This plate is the base of a screwdriving head and bolts to a robot's vertical slide. Positions are in mm: x right from the guide rail's centreline, z down from the top edge.
- Front: rail 15 wide, 270 long, M4 screws from z 15 to 255 at 60 pitch. It must lie straight without a gauge.
- Rear: slide with M6 screws at x ±16, z 99 to 224 at 25 pitch; 5 mm pins at x 35, z 50 and 235.
- Top edge: head plate with M5 screws at x −8, 15, 38 and 4 mm pins at x 4, 27, all 6 behind the front face. The pins' holes are drilled and reamed through the head plate into this one at assembly, once the spindle is lined up.
- Left edge, x −25: gusset, M4 at z 10 and 35, and a spare M4 at z 233, also 6 behind.
- Front: sensor, M3 at x 27.5, z 76 and 94; lead clip, M4 at x 40, z 75.5; customer's M3 at x 20 and 40, z 114 and 159.
- A cylinder lifts the head plate with 121 N, 30 in front of the front face.
- Indoors; 400 a year.

The plate is mostly accurately placed holes, so I mill it from 6061-T6 and anodise it. At 400 a year no casting tool pays.

Thickness comes from the edges. An M5 thread in a 12 mm edge leaves 3.5 mm of metal on each side, or 2.5 mm where one overlaps the rail's groove. Strength then follows: 121 N on a lever of 36 mm to the plate's middle is 4.4 N m, and a section of 70 × 11 mm sees about 3 MPa.

The rail lies in a groove 1 mm deep and 15.3 mm wide. It is pushed against the left flank before its screws are tightened, so that flank makes it straight.

The plate runs from x −25, where the gusset bears, to x 45, which leaves 5 mm beyond the outermost hole centres. It is 270 mm long, like the rail. The threaded holes in the front face are tapped right through. The slide's pins get blind reamed holes from behind.

The model, in FreeCAD:

```python
"""Back plate. z runs up from the top edge, so the brief's z values are negative here; the front face is at y = 71 and looks to -y."""

import math
import FreeCAD as App
import Part
from FreeCAD import Vector

PRESS = 0.02  # the holes for the head plate's pins are reamed so much under
CHAMFER = 0.3  # lead-in at the mouth of a reamed hole
REAM_STOCK = 0.15  # a reamed hole is drilled so much smaller
POINT = math.tan(math.radians(31))  # height of a 118 degree drill point for each mm of radius
METRIC = {3: (0.5, 3.4, 6.5, 5.5, 2.5), 4: (0.7, 4.5, 8, 7, 3), 5: (0.8, 5.5, 9.5, 8.5, 4), 6: (1, 6.6, 11, 10, 5)}
DOWEL_D, DOWEL_L = 4, 16
RAIL_Y = 72
RAIL_W = 15
RAIL_PITCH = 60
RAIL_END = 15
RAIL_SCREWS = [-RAIL_END - k * RAIL_PITCH for k in range(5)]
BACK_LEFT, BACK_RIGHT, BACK_T, BACK_L = -25, 45, 12, 270
RAIL_GROOVE, RAIL_SEAT = 1, (-RAIL_W / 2, RAIL_W / 2 + 0.3)  # the rail is pushed against the left flank
BACK_FRONT = RAIL_Y - RAIL_GROOVE
BACK_REAR, BACK_MID = BACK_FRONT + BACK_T, BACK_FRONT + BACK_T / 2
HOST_SPAN, HOST_PITCH, HOST_ROWS, HOST_Z = 32, 25, 6, -99  # two rows of M6 for the host's slide
HOST_DOWELS = [(35, -50), (35, -235)]  # 5 H7, from behind
SPARE_HOLES = [(x, z) for x in (20, 40) for z in (-114, -159)]  # M3, for the customer's sensor brackets
GUSSET_SCREWS, SPARE_SIDE_Z = (-10, -35), -233
HEAD_SCREWS, HEAD_DOWELS = (-8, 15, 38), (4, 27)  # along the back plate's top
FLAG_T, FLAG_X = 1, 27  # the flag that runs in the sensor's slot: its thickness, and x of its left face
SENSOR_Z = -85
SENSOR_HOLES = (-76, -94)
SENSOR_X = FLAG_X + FLAG_T / 2
P_CLIP_X = 40
P_CLIP_SCREW = 9.5
DOWN = Vector(0, 0, -1)
FRONT = Vector(0, -1, 0)
REAR = Vector(0, 1, 0)
RIGHT = Vector(1, 0, 0)


def drill_end(at, way, d, start, depth):
    """The drilled end of a blind hole, from start to depth, and the drill point beyond."""
    return [
        Part.makeCylinder(d / 2, depth - start, at + way * start, way),
        Part.makeCone(d / 2, 0, d / 2 * POINT, at + way * depth, way),
    ]


def tapped(at, way, size, depth, through=False):
    pitch = METRIC[size][0]
    hole = [Part.makeCylinder(size / 2, depth, at, way)]
    if not through:
        hole += drill_end(at, way, size - pitch, depth, depth + 3 * pitch)
    return hole


def reamed(at, way, d, depth, lead=CHAMFER):
    fit = depth + 0.5
    hole = [Part.makeCylinder(d / 2, fit - lead, at + way * lead, way)]
    if lead:
        hole.append(Part.makeCone(d / 2 + lead, d / 2, lead, at, way))
    return hole + drill_end(at, way, d - REAM_STOCK, fit, depth + 1.5)


def block(xs, ys, zs):
    """A box between two values on each axis."""
    return Part.makeBox(xs[1] - xs[0], ys[1] - ys[0], zs[1] - zs[0], Vector(xs[0], ys[0], zs[0]))


BACK_FACE_HOLES = [
    *[tapped(Vector(0, RAIL_Y, z), REAR, 4, BACK_T - RAIL_GROOVE, True) for z in RAIL_SCREWS],
    *[tapped(Vector(i * HOST_SPAN / 2, BACK_FRONT, HOST_Z - k * HOST_PITCH), REAR, 6, BACK_T, True) for i in (-1, 1) for k in range(HOST_ROWS)],
    *[tapped(Vector(x, BACK_FRONT, z), REAR, 3, BACK_T, True) for x, z in SPARE_HOLES + [(SENSOR_X, z) for z in SENSOR_HOLES]],
    tapped(Vector(P_CLIP_X, BACK_FRONT, SENSOR_Z + P_CLIP_SCREW), REAR, 4, BACK_T, True),
    *[reamed(Vector(x, BACK_REAR, z), FRONT, 5, 7) for x, z in HOST_DOWELS],
]
BACK_EDGE_HOLES = [
    *[tapped(Vector(x, BACK_MID, 0), DOWN, 5, 13.5) for x in HEAD_SCREWS],
    *[tapped(Vector(BACK_LEFT, BACK_MID, z), RIGHT, 4, 8) for z in (*GUSSET_SCREWS, SPARE_SIDE_Z)],
]
BACK_DOWEL_HOLES = [reamed(Vector(x, BACK_MID, 0), DOWN, DOWEL_D - PRESS, DOWEL_L / 2, lead=0) for x in HEAD_DOWELS]

plate = block((BACK_LEFT, BACK_RIGHT), (BACK_FRONT, BACK_REAR), (-BACK_L, 0))
plate = plate.cut(block(RAIL_SEAT, (BACK_FRONT, RAIL_Y), (-BACK_L, 0)))
for hole in BACK_FACE_HOLES + BACK_EDGE_HOLES + BACK_DOWEL_HOLES:
    plate = plate.cut(hole)

result = plate
Part.show(result)
```
